- Holds a toy driver upright on his kart and guides the spring plunger that throws him out.
- Datum: the seat axis on a flat plastic deck; y to the rear, z up, in mm.
- Deck: free from y -7.7 to its rear edge at 8.7. Two bosses, 4.8 across and 4.4 high, with screw pilots, at (±12.5, 3.8).
- Plunger: flange 6.3 across and 1.5 thick, from z 10 when cocked; rod 3.6. It must rise 12 and stay captive. Its spring, 6.2 across, stands on the deck.
- Driver's stem: foot at z 2.6; bore 10.4 there, narrowing to 9.9 at its closed end at z 25.8. A keyway at its rear, 4.84 wide, reaches 6.5 from the axis.
- The driver must turn himself to the front from 15° either way.
- Load: 20 N sideways on his head, at z 77.
- 100,000 a year.

The sideways push governs. At the top of the base it makes 20 N x 75 mm = 1.5 N·m. A tube of 10 mm with a bore of 7.1 mm sees about 20 MPa, half of what ABS bears. That moment must then get into the deck, so the tube stands on a base of 25 x 16.3 x 2 mm that lies flat on it, with a 0.5 mm radius at the root. The stem's foot clears the base by 0.6 mm. At the rear the base stands 0.1 mm past the deck's edge, which does no harm.

The bore is open below for spring and plunger. At the top a lip 1.3 mm thick with a 4 mm hole passes the rod and stops the flange after 12 mm. The whole piece draws upward from one simple core.

A rib 4.4 mm wide behind the tube ends in a gable with 45° sides. Its peak finds the keyway from about 20° off, and the slopes turn the driver straight.

Two hollow ears fit over the deck's bosses, which take the side load off the screws.

CAD program (build123d, mm):

```python
"""Ejector socket."""

import math
from functools import cache
from itertools import combinations
from build123d import *

DRAFT = 1.0
FINE_DRAFT = 0.6
CLEAR_D = 2.7
BOSS_D = 4.8
WELL_OD = 7.4
SEAT = 1.3
FLOOR_Z = 3.5
BAY_H = 16.3
BAY_WALL = 1.4
ROOF_Z = FLOOR_Z + BAY_H + BAY_WALL
SEAT_Y, SOCKET_D, SOCKET_BORE, SOCKET_EARS, EAR_Z = 1, 10, 7, [(-12.5, 4.8), (12.5, 4.8)], 25.6
SOCKET_BASE_Y, SOCKET_BASE_T, SOCKET_CORNER_R, SOCKET_ROOT_R = (-6.5, 9.8), 2, 1.5, 0.5  # ears and base have their y from a point SEAT_Y in front of the seat axis; the part itself is drawn about the axis
SEAT_KEY_W = 4.4
SEAT_KEY_R = 6.3
SEAT_KEY_Z = 29.4
STROKE = 12
SPRING_FITTED = 10
PLUNGER_ROD_D = 3.6
PLUNGER_FLANGE = 1.5


def slope(degrees):
    return math.tan(math.radians(degrees))


def post(x, y, d, z0, z1, draft=DRAFT):
    """A round boss, peg or hole, d across at z0, that narrows toward z1."""
    base, high = Plane((x, y, z0), x_dir=(1, 0, 0), z_dir=(0, 0, z1 - z0)), abs(z1 - z0)
    return Solid.make_cone(d / 2, d / 2 - high * slope(draft), high, base) if draft else Solid.make_cylinder(d / 2, high, base)


def convex(faces):
    """The solid that lies behind all of these faces, each an outward normal and a point."""
    planes = [(Vector(n).normalized(), Vector(n).normalized().dot(Vector(p))) for n, p in faces]
    corners = []
    for (a, i), (b, j), (c, k) in combinations(planes, 3):
        if abs(det := a.dot(b.cross(c))) > 1e-7:
            p = (b.cross(c) * i + c.cross(a) * j + a.cross(b) * k) / det
            if all(n.dot(p) < d + 1e-7 for n, d in planes) and all((p - q).length > 1e-5 for q in corners):
                corners.append(p)
    sides = []
    for n, d in planes:
        if len(ring := [p for p in corners if abs(n.dot(p) - d) < 1e-6]) > 2:
            middle = sum(ring, Vector()) / len(ring)
            u = (ring[0] - middle).normalized()
            sides.append(Face(Wire.make_polygon(sorted(ring, key=lambda p: math.atan2((p - middle).dot(n.cross(u)), (p - middle).dot(u))))))
    return Solid(Shell(sides))


def turned(profile, rounds=(), arc=360):
    """A (radius, height) profile turned about z; rounds: (corner's number, radius)."""
    with BuildPart() as body:
        with BuildSketch(Plane.XZ) as section:
            Polygon(*profile, align=None)
            for k, r in rounds:
                fillet(section.vertices().sort_by_distance((*profile[k], 0))[0], r)
        revolve(axis=Axis.Z, revolution_arc=arc)
    return body.part


SOCKET_LIP = ROOF_Z + SPRING_FITTED + PLUNGER_FLANGE + STROKE


def seat_key(z0, play=0):
    """The rib behind the socket, with a gable that turns the driver to the front from 20 degrees either way; with play, the keyway in his stem.
    Turned further he stands on the gable, too high to be held down, and the plunger pushes him off again."""
    half, top = SEAT_KEY_W / 2 + play, SEAT_KEY_Z + 2 * play
    grown = (ROOF_Z - z0) * slope(FINE_DRAFT)
    gable = [((s, 0, 1), (0, 0, top)) for s in (-1, 1)]
    sides = [((s, 0, slope(FINE_DRAFT)), (s * half, 0, ROOF_Z)) for s in (-1, 1)]
    return post(0, 0, 2 * (SEAT_KEY_R + play + grown), z0, top, FINE_DRAFT) & convex([*gable, *sides, ((0, 0, -1), (0, 0, z0)), ((0, -1, 0), (0, 2, 0)), ((0, 1, 0), (0, SOCKET_D, 0))])


def socket_hollows():
    ears = [(x, y - SEAT_Y) for x, y in SOCKET_EARS]
    return [post(0, 0, SOCKET_BORE + 0.1, ROOF_Z, SOCKET_LIP, FINE_DRAFT), post(0, 0, PLUNGER_ROD_D + 0.4, SOCKET_LIP, SOCKET_LIP + SEAT, 0),
            *[post(x, y, BOSS_D + 0.35, ROOF_Z, EAR_Z, FINE_DRAFT) for x, y in ears], *[post(x, y, CLEAR_D, EAR_Z, EAR_Z + SEAT, 0) for x, y in ears]]


@cache
def make_ejector_socket():
    """The tube that the driver stands on. Its base lies flat on the deck, and carries a push or a knock on his head into it.
    Drawn about the seat axis, but with the deck at z = ROOF_Z (21.2), not at 0."""
    ears, (front, rear) = [(x, y - SEAT_Y) for x, y in SOCKET_EARS], SOCKET_BASE_Y
    with BuildPart() as socket:
        with BuildSketch(Plane.XY.offset(ROOF_Z)):
            with Locations((0, front - SEAT_Y)):
                RectangleRounded(2 * ears[1][0], rear - front, SOCKET_CORNER_R, align=(Align.CENTER, Align.MIN))
        extrude(amount=SOCKET_BASE_T, taper=DRAFT)
        add([post(0, 0, SOCKET_D, ROOF_Z, SOCKET_LIP + SEAT, FINE_DRAFT), seat_key(ROOF_Z)])
        fillet(socket.faces().filter_by(Plane.XY).sort_by(Axis.Z)[1].inner_wires().edges(), SOCKET_ROOT_R)
        add(turned([(SOCKET_D / 2 - 1.1, SOCKET_LIP + SEAT), (SOCKET_D / 2 + 0.4, SOCKET_LIP + SEAT - 1.5), (SOCKET_D / 2 + 0.4, SOCKET_LIP + SEAT)]), mode=Mode.SUBTRACT)  # lead-in
        add([post(x, y, WELL_OD, ROOF_Z, EAR_Z + SEAT) for x, y in ears])
        add(socket_hollows(), mode=Mode.SUBTRACT)
    return socket.part


result = make_ejector_socket()
```
